Small gear on a gripper's motor, first step of the finger drive. Z 0 is its free end, and Z runs toward the motor; millimetres.

What it meets:
- A 60-tooth acetal gear, module 1, 20° pressure angle, standard depth, teeth at Z 0 to 6, centres 45 apart. At assembly the two slide into mesh endwise, with Z 0 leading.
- An 8 spindle, from Z 0 to a flange at Z 13, with a 2 cross hole at Z 8.5 for a spring pin 16 long.
- Four screw heads on that flange, 5.5 across and 3 high, on a 25 circle.

Service:
- 0.4 N m peak, 400 rpm, reversing, without grease.
- Total backlash near 0.2, shared by both gears.
- Make three a year.

Centres of 45 mm and a 60-tooth partner leave 30 teeth here. Acetal wears faster against its own kind than against steel, but it can run dry at this light load: 0.4 / 0.015 = 27 N at the pitch circle, about 12 MPa at the tooth root over the 6 mm width. Hobbing on the reamed bore keeps the teeth true to the spindle and needs no special tool at module 1.

A press fit alone would loosen in plastic, so the torque goes through the cross pin. That needs a hub: 18 mm across, which covers the 16 mm pin and clears the screw heads by 0.75 mm, and 7 mm long, so that it just reaches the flange.

Each tooth is 0.1 mm thinner than standard, this gear's half of the backlash. The leading end of the teeth has a 1 mm chamfer, which guides them into the other gear when it can't be seen. Both ends of the bore have a 0.4 mm lead-in.

The model, in FreeCAD:

```python
"""Pinion."""

import math
import FreeCAD as App
import Part
from FreeCAD import Vector

PIN_D = 2
LEAD_IN = 0.4
MODULE = 1
PINION_TEETH = 30
BACKLASH = 0.1
GEAR_Z, GEAR_W = 75, 6
TOOTH_LEAD = 1  # chamfer on the ends that slide into mesh
GEAR_HUB_D = 18
PINION_HUB_L = 7
PINION_PIN_Z = 72.5
SPINDLE_D = 8
UP, DOWN = Vector(0, 0, 1), Vector(0, 0, -1)


def polar(r, angle, z=0):
    return Vector(r * math.cos(math.radians(angle)), r * math.sin(math.radians(angle)), z)


def rod(d, start, way, length):
    return Part.makeCylinder(d / 2, length, start, way)


def lead_in(d, start, way, size=LEAD_IN):
    return Part.makeCone(d / 2 + size, d / 2, size, start, way)


def gear_face(teeth):
    """Involute spur teeth of 20 degrees, one on +x."""
    pitch_r = MODULE * teeth / 2
    base, tip, root = pitch_r * math.cos(math.radians(20)), pitch_r + MODULE, pitch_r - 1.25 * MODULE

    def involute(r):
        a = math.acos(min(base / r, 1))
        return math.tan(a) - a

    def half(r):
        return math.degrees((math.pi * MODULE - 2 * BACKLASH) / (4 * pitch_r) + involute(pitch_r) - involute(r))

    def flank(points):
        curve = Part.BSplineCurve()
        curve.interpolate(points)
        return curve.toShape()

    radii = [root + (tip - root) * k / 4 for k in range(5)]
    edges = []
    for k in range(teeth):
        mid, step = 360 * k / teeth, 360 / teeth
        edges += [flank([polar(r, mid - half(r)) for r in radii]),
                  Part.Arc(*(polar(tip, mid + s * half(tip)) for s in (-1, 0, 1))).toShape(),
                  flank([polar(r, mid + half(r)) for r in radii[::-1]]),
                  Part.Arc(polar(root, mid + half(root)), polar(root, mid + step / 2), polar(root, mid + step - half(root))).toShape()]
    return Part.Face(Part.Wire(edges))


teeth = PINION_TEETH
bore = SPINDLE_D
hub_l = PINION_HUB_L
pin_z = GEAR_Z + GEAR_W - PINION_PIN_Z

tip = MODULE * (teeth / 2 + 1)
wheel = gear_face(teeth).extrude(UP * GEAR_W)
cone = Part.makeCone(tip - TOOTH_LEAD, tip - TOOTH_LEAD + GEAR_W, GEAR_W)
cone.rotate(Vector(0, 0, 0), UP, 180 / teeth)
wheel = wheel.common(cone)
wheel = wheel.fuse(rod(GEAR_HUB_D, Vector(0, 0, GEAR_W), UP, hub_l))
wheel = wheel.cut(rod(bore, Vector(0, 0, 0), UP, GEAR_W + hub_l))
wheel = wheel.cut(lead_in(bore, Vector(0, 0, 0), UP))
wheel = wheel.cut(lead_in(bore, Vector(0, 0, GEAR_W + hub_l), DOWN))
wheel = wheel.cut(rod(PIN_D, Vector(-GEAR_HUB_D, 0, pin_z), Vector(1, 0, 0), 2 * GEAR_HUB_D))

result = wheel
Part.show(result)
```
